- End closure for a hollow rubber safety bumper with an electric contact strip inside; it keeps water out.
- The bumper is EPDM. Seen from its end, it is 46 mm high with 4 mm walls. Its flat back stands 12 mm out from the cart's mounting plate, and its round nose ends at 64 mm.
- It slides lengthwise onto an aluminium rail, 36 mm high and 12 mm deep, which lies on the mounting plate and ends flush with the bumper. Once fitted, the bumper must not creep along it.
- The mounting plate ends 10 mm beyond the bumper; nothing should stick out past it.
- The end must give way with the bumper when someone is hit.
- 48 a year, for wet floors and fertiliser splashes.

A hard cap would hold the bumper's end open just where it should yield, so the cap is the same EPDM as the bumper. That also lets one adhesive bond like to like. At 48 a year a mould isn't worth its price; the cap is laser-cut from 5 mm sheet.

Its outline follows the bumper's outside: 46 mm high, with a nose of 23 mm radius. The glue therefore has the full 4 mm of wall all round. At 5 mm thick, the cap ends 5 mm inside the mounting plate's edge.

A tongue 36 mm wide reaches back from the outline over the rail's end. With a cap at each end, the bumper can't creep either way, and no screw is needed. The tongue stops 1 mm short of the mounting plate, so it doesn't rub there.

The model, in build123d:

```python
"""Bumper cap. x runs outward from the bumper's end, y is the height from its middle, and z the distance out from the mounting plate."""

from build123d import *

BUMPER_H = 46
BUMPER_OUT = 52
BUMPER_CAP_T = 5
WAYS = {"+x": (1, 0, 0), "-x": (-1, 0, 0), "+y": (0, 1, 0), "-y": (0, -1, 0), "+z": (0, 0, 1), "-z": (0, 0, -1)}


def across(axis, at):
    return {"x": Plane.YZ.offset(at), "y": Plane.XZ.offset(-at), "z": Plane.XY.offset(at)}[axis]


def block(x0, x1, y0, y1, z0, z1, mode=Mode.ADD):
    with Locations(((x0 + x1) / 2, (y0 + y1) / 2, (z0 + z1) / 2)):
        Box(abs(x1 - x0), abs(y1 - y0), abs(z1 - z0), mode=mode)


def rounds(axis, start, end, d, spots=((0, 0),), mode=Mode.ADD):
    with BuildSketch(across(axis, start)) as sketch:
        with Locations(*spots):
            Circle(d / 2)
    extrude(sketch.sketch, end - start, dir=WAYS["+" + axis], mode=mode)


BUMPER_NOSE = 12 + BUMPER_OUT - BUMPER_H / 2


def bumper_body(start, end, inset=0, mode=Mode.ADD):
    half = BUMPER_H / 2 - inset
    block(start, end, -half, half, 12 + inset, BUMPER_NOSE, mode)
    rounds("x", start, end, 2 * half, [(0, BUMPER_NOSE)], mode)


with BuildPart() as cap:
    bumper_body(0, BUMPER_CAP_T)
    block(0, BUMPER_CAP_T, -18, 18, 1, 12)  # tongue: stops against the rail's end

result = cap.part
```
